Six pivots in a robot's linkage each have two taper roller bearings on a 40 mm pin. Something must keep the bearings' inner rings from walking off the pin's end.

The pin's end is flush with the outer inner ring; take that plane as datum. The ring's face is 41 to 47 mm across there, and the standing outer ring begins at 56 mm. A closed cap leaves 11.5 mm of height above the datum. An M16 screw runs down the pin's axis and pulls with up to 80 kN, which also holds some of the pins in place. The pin's end face is 17.5 to 38.4 mm across.

Inside the cap there is only grease. With six in each robot, 1,200 are needed a year.

The cap's 11.5 mm rules out an ordinary screw head on top of a washer. The plate is therefore a thick washer for a countersunk M16, whose head ends flush with its top.

The head is 33.6 mm across and its cone about 8 mm high. At 10 mm thick the plate keeps a 2 mm land under the cone and stays 1.5 mm clear of the cap. An 8 mm plate would have a knife edge there.

At 46 mm across it covers most of the inner ring's face and stays 5 mm away from the standing outer ring. Most of the screw's pull goes into the pin's end: 80,000 N on about 920 mm² is 87 MPa, which C45 bears easily.

At 1,200 a year it is a quick lathe job: turned, bored and parted from bar, with 0.5 mm chamfers, then blackened.

CAD program (CadQuery, mm):

```python
"""Rod end plate."""

import cadquery as cq

CLEAR = {3: 3.4, 4: 4.5, 5: 5.5, 6: 6.6, 8: 9, 10: 11, 12: 13.5, 16: 17.5, 20: 22}
SUNK_HEAD = {6: 13.44, 12: 26.88, 16: 33.6}
PIN_SCREW = 16
END_PLATE_THICK = 10


def end_plate(d, thick, screw):
    """A washer for a countersunk screw, which lies flush with its top."""
    return (
        cq.Workplane("XY")
        .circle(d / 2)
        .extrude(thick)
        .edges("%CIRCLE")
        .chamfer(0.5)
        .faces(">Z")
        .workplane()
        .cskHole(CLEAR[screw], SUNK_HEAD[screw], 90)
    )


ROD_END_PLATE = end_plate(46, END_PLATE_THICK, PIN_SCREW)

result = ROD_END_PLATE
```
